One of a quadcopter's control aerials has to stand upright beside its tail. Design the holder.

Datum: the axis of an M3 screw in the top plate, z = 0 on the plate, x outward, y aft. The 2 mm plate ends at x = 3.8 and y = 4.4, and has a second hole, 3.3 mm wide, at (-4.6, -0.4). The aerial's centre belongs at (12, 6, 30), its top raked 25 degrees aft and 3 degrees inward; that keeps the lower whip clear of the propeller, which sweeps 95 mm round (111.5, 22.5) at plate height.

The aerial weighs 4 g and is 150 long. Its stiff middle is 25 long and 5.5 across, then come 3 mm necks, each 3 long, and bendable whips with tips 3.6 across. A lead 2.2 across leaves the middle sideways, inward. It must not shake loose in flight or break in a crash. 3,000 a year, -10 to 40 C.

The aerial is light, so the bracket mainly has to keep its angle and survive a crash. TPU, injection moulded, bends and comes back.

A 2.5 mm foot sits under the M3 screw. One screw would let it swivel toward the propeller, so a 3.2 mm peg drops into the plate's second hole. From the foot an upright leg rises into a column raked with the aerial.

Two tabs reach out from the column, 28 mm between centres and 2.6 mm thick, so they take the 3 mm necks with the stiff middle trapped between them. Their eyes are closed, since open clips could shake loose; the whips bend, so the aerial is threaded through. The 3.6 mm tips stretch the 3 mm eyes by a fifth as they pass, which TPU bears. The eyes are drilled after moulding, in one line through both tabs.

The lead leaves through a 3.2 mm hole in the column. Pockets, 4.4 mm deep in the column and about 4.1 mm in the leg, keep both from being solid lumps that would sink.

The part in CadQuery (millimetres):

```python
"""Dipole bracket. The eyes for the upright dipole's necks are drilled through both tabs.

The origin is the quadcopter's: the brief's datum, the M3 screw's axis on the plate, lies at (13, 77, 38.5).
"""

import math
import cadquery as cq

DRAFT = 1
M3_CLEAR = 3.3
ARM_Z, ARM_T, PLATE_T, TOP_T, BAY = 7.5, 6, 3, 2, 20
CLAMP_Z = ARM_Z + ARM_T
DECK_Z = CLAMP_Z + PLATE_T
TOP_Z = DECK_Z + BAY
ROOF_Z = TOP_Z + TOP_T
REAR_POST = (13, 77)
TOP_END = 81.4
SCREW_WELL = 6.2
DIPOLE_NECK = 3
MAST, MAST_RAKE, MAST_LEAN = (25, 83, 68.5), 25, 3
EYE_T, EYE_R, EYE_AT = 2.6, 2.9, 14  # closed eyes: the whips bend, and are threaded through them
COLUMN_X, COLUMN_Y, COLUMN_BEVEL, COLUMN_R, TAB_X, STUB_HOLE = (-11.5, -3.5), (-2.9, 5), 3, 1.5, 6.5, 3.2
COLUMN_POCKETS, LEG_POCKET, POCKET_W, POCKET_DEEP = [(-11, -3.5), (3.5, 11)], (76, 46.5, 9), 3.8, 4.5
BRACKET_FOOT_T, BRACKET_FOOT_R, KNEE_Z = 2.5, 6, 51
BRACKET_PEG, BRACKET_PEG_D = (8.4, 76.6), 3.2  # in the top plate, so that the bracket can't swivel on its screw


def tan(degrees):
    return math.tan(math.radians(degrees))


def rounded(workplane, corners):
    """A closed outline on the workplane from corners (x, y) or (x, y, radius)."""
    points, runs = [cq.Vector(c[0], c[1], 0) for c in corners], []
    for k, corner in enumerate(corners):
        here, radius = points[k], corner[2] if len(corner) > 2 else 0
        if radius:
            back, on = (points[k - 1] - here).normalized(), (points[(k + 1) % len(points)] - here).normalized()
            half = back.getAngle(on) / 2
            reach, bulge = radius / math.tan(half), radius / math.sin(half) - radius
            runs.append([here + back * reach, here + (back + on).normalized() * bulge, here + on * reach])
        else:
            runs.append([here])
    outline = workplane.moveTo(runs[0][-1].x, runs[0][-1].y)
    for run in runs[1:] + runs[:1]:
        outline = outline.lineTo(run[0].x, run[0].y)
        if len(run) == 3:
            outline = outline.threePointArc(run[1], run[2])
    return outline.close()


def pocket(plane, length, taper):
    """A drafted pocket, sunk from its mouth on the plane."""
    x, y = length / 2, POCKET_W / 2
    mouth = [(-x, -y, 1), (x, -y, 1), (x, y, 1), (-x, y, 1)]
    return rounded(cq.Workplane(plane), mouth).extrude(-POCKET_DEEP, taper=taper)


def beyond(plane):
    """A large block on the plane's outer side, to trim with."""
    return cq.Workplane(plane).rect(400, 400).extrude(200)


def turn_y(degrees):
    return cq.Location(cq.Vector(0, 0, 0), cq.Vector(0, 1, 0), degrees)


MAST_FRAME = cq.Location(cq.Vector(*MAST), cq.Vector(1, 0, 0), -MAST_RAKE)
UPRIGHT = MAST_FRAME * turn_y(-MAST_LEAN)
COLUMN_FACE = cq.Plane(MAST_FRAME * cq.Location(cq.Vector(COLUMN_X[1], 0, 0)) * turn_y(90 - MAST_LEAN))


def dipole_bracket_blank():
    """A raked column with two tabs, on an upright leg and a foot."""
    (x0, x1), (y0, y1), lean, top = COLUMN_X, COLUMN_Y, tan(MAST_LEAN), EYE_AT + EYE_T / 2
    slope = tan(DRAFT)

    face = [(x0 + 45 * lean, -45), (x1 + 45 * lean, -45), (x1 - top * lean, top), (x0 + COLUMN_BEVEL - top * lean, top - 5 * slope, COLUMN_R),
            (x0 - (top - COLUMN_BEVEL) * lean, top - COLUMN_BEVEL, COLUMN_R)]
    plan = [(x0 - 2, y0 + 4.5), (x0 + 2.5, y0 + 8 * slope, COLUMN_R), (x1 + 3, y0), (x1 + 3, y1), (x0 - 2, y1 - 13 * slope)]
    column = rounded(cq.Workplane("XZ"), face).extrude(10, both=True)
    column = column.intersect(rounded(cq.Workplane("XY"), plan).extrude(50, both=True))
    for low, high in COLUMN_POCKETS:
        mouth = cq.Location(cq.Vector(x1 + 0.1, (y0 + y1) / 2, 0)) * turn_y(90 - MAST_LEAN)
        centre = cq.Location(cq.Vector(-(low + high) / 2, 0, 0))
        column = column.cut(pocket(cq.Plane(mouth * centre), high - low, MAST_LEAN + DRAFT))
    for z in (EYE_AT, -EYE_AT):
        x = -z * lean
        tab = [(x1 + x - 0.5, -EYE_R), (x + TAB_X, -EYE_R + 11 * slope, COLUMN_R), (x + TAB_X, EYE_R - 11 * slope, COLUMN_R), (x1 + x - 0.5, EYE_R)]
        column = column.union(rounded(cq.Workplane("XY", origin=(0, 0, z)), tab).extrude(EYE_T / 2, both=True))
        for way in (1, -1):
            wedge = [(x1 + x, z + way * EYE_T / 2), (x + TAB_X + 1, z + way * (EYE_T / 2 - 11 * slope)), (x + TAB_X + 1, z + way * EYE_T)]
            column = column.cut(cq.Workplane("XZ").polyline(wedge).close().extrude(EYE_R + 1, both=True))
    length = x1 - x0 + 1
    stub_hole = cq.Solid.makeCone(
        STUB_HOLE / 2 + 0.2, STUB_HOLE / 2, length, cq.Vector((x0 + x1 - length) / 2, 0, -0.4), cq.Vector(1, 0, 0)
    )
    column = column.cut(cq.Workplane(obj=stub_hole))

    post_x, post_y = REAR_POST
    r, heel = BRACKET_FOOT_R, MAST[0]
    sole = [(post_x - r - 0.5, post_y - r + 1.5, 4), (heel, post_y - r + 0.8), (heel, TOP_END - 0.7), (post_x - r - 0.5, TOP_END - 1, 3)]
    foot_top = cq.Plane((post_x + 3, 0, ROOF_Z + BRACKET_FOOT_T), (0, 1, 0), (-tan(0.6), 0, 1))
    foot = (
        rounded(cq.Workplane("XY", origin=(0, 0, ROOF_Z)), sole)
        .extrude(2 * BRACKET_FOOT_T)
        .cut(beyond(COLUMN_FACE))
        .cut(beyond(foot_top))
    )

    bracket = cq.Workplane(obj=column.val().moved(MAST_FRAME))
    bracket = bracket.cut(beyond(cq.Plane((0, 0, KNEE_Z), (1, 0, 0), (0, 0, -1))))
    drop = KNEE_Z - ROOF_Z
    leg = cq.Solid.extrudeLinear(
        bracket.faces("<Z").val(), cq.Vector(drop * lean * math.cos(math.radians(MAST_RAKE)), 0, -drop)
    )
    leg_mouth = cq.Plane((MAST[0] + x1 + 1.6, *LEG_POCKET[:2]), (0, 0, 1), (1, 0, 0))
    post = cq.Workplane("XY", origin=(post_x, post_y, ROOF_Z))
    peg = cq.Workplane("XY", origin=(*BRACKET_PEG, ROOF_Z)).circle(BRACKET_PEG_D / 2).extrude(-(TOP_T - 0.1))
    return (
        bracket.union(cq.Workplane(obj=leg))
        .cut(pocket(leg_mouth, LEG_POCKET[2], DRAFT))
        .cut(post.circle(SCREW_WELL / 2).extrude(MAST[2]))
        .union(foot)
        .union(peg)
        .cut(cq.Workplane("XY", origin=(post_x, post_y, ROOF_Z)).circle(M3_CLEAR / 2).extrude(BRACKET_FOOT_T + 0.1))
    )


necks = cq.Workplane(cq.Plane(UPRIGHT)).circle(DIPOLE_NECK / 2).extrude(EYE_AT + EYE_T, both=True)

result = dipole_bracket_blank().cut(necks)
```
